A floor door on a drone is lifted shut, and caught when it falls open, by a cord. This part ties the cord's pin to the door. z = 0 is the door's upper face, y = 0 the plane in which the cord runs, and x points to the hinge.
- The pin lies along y at x = 0, z = 16 mm. Its shank is 2.95 mm thick. It can hold a plate between y = 1.35 and 3.45 mm.
- The cord's eye turns about the pin; it is 8.5 mm across and fills y = ±1.25 mm.
- The door is 0.6 mm aluminium. A 1 mm rib backs it, flat for 9 mm to each side of y = 0.
- Lifting pulls with 36 N, upward and 15 degrees away from the hinge. The catch pulls with 100 N, toward the hinge at 35 degrees above the door.
- Two per drone, 120 a year.

The pin needs an upright plate and the door a flat foot, so an angle bent from 2 mm 5052 aluminium does both. The plate fills the pin's grip with 0.1 mm to spare. At the eye the catch presses with 100 / (2.95 x 2) = 17 MPa, which this alloy bears easily.

The foot turns under the cord, not away from it. Its two rivets then sit 5.8 mm from the line of pull; on the other side of the plate they would be 10.5 mm away and be pried harder. They pass through door and rib together, so the thin sheet isn't torn. They stand 12 mm apart along the pull.

The piece is 22 mm wide and 22 mm high. The top corners are rounded to 8 mm, which leaves metal all round the 3.1 mm eye and nothing sharp for cargo to catch on.

The model, in CadQuery:

```python
"""Door horn."""

import cadquery as cq

LINK_PIN_D = 3
CRANK_T = 2
CORD_EYE_T = 2.5
CRANK_Y = CORD_EYE_T / 2 + 0.1
EYE_H = 16
EYE_W = 22
EYE_HOLE = LINK_PIN_D + 0.1
EYE_FOOT = 10.5
EYE_RIVETS = [(-6, -5.8), (6, -5.8)]

EYE_EDGE, EYE_TOP = CRANK_Y - CRANK_T, EYE_H + 6

# Sheet of thickness CRANK_T, bent up at inside radius CRANK_T
horn = (
    cq.Workplane("YZ")
    .moveTo(-EYE_FOOT, 0)
    .lineTo(EYE_EDGE, 0)
    .tangentArcPoint((CRANK_Y + CRANK_T, 2 * CRANK_T), relative=False)
    .lineTo(CRANK_Y + CRANK_T, EYE_TOP)
    .lineTo(CRANK_Y, EYE_TOP)
    .lineTo(CRANK_Y, 2 * CRANK_T)
    .tangentArcPoint((EYE_EDGE, CRANK_T), relative=False)
    .lineTo(-EYE_FOOT, CRANK_T)
    .close()
    .extrude(EYE_W / 2, both=True)
)
horn = horn.edges("|Z and <Y").fillet(3)
horn = horn.edges("|Y and >Z").fillet(8)

rivets = cq.Workplane("XY").pushPoints(EYE_RIVETS).circle(3.1 / 2).extrude(CRANK_T)
eye = cq.Workplane("XZ").center(0, EYE_H).circle(EYE_HOLE / 2).extrude(-(CRANK_Y + CRANK_T))

result = horn.cut(rivets).cut(eye)
```
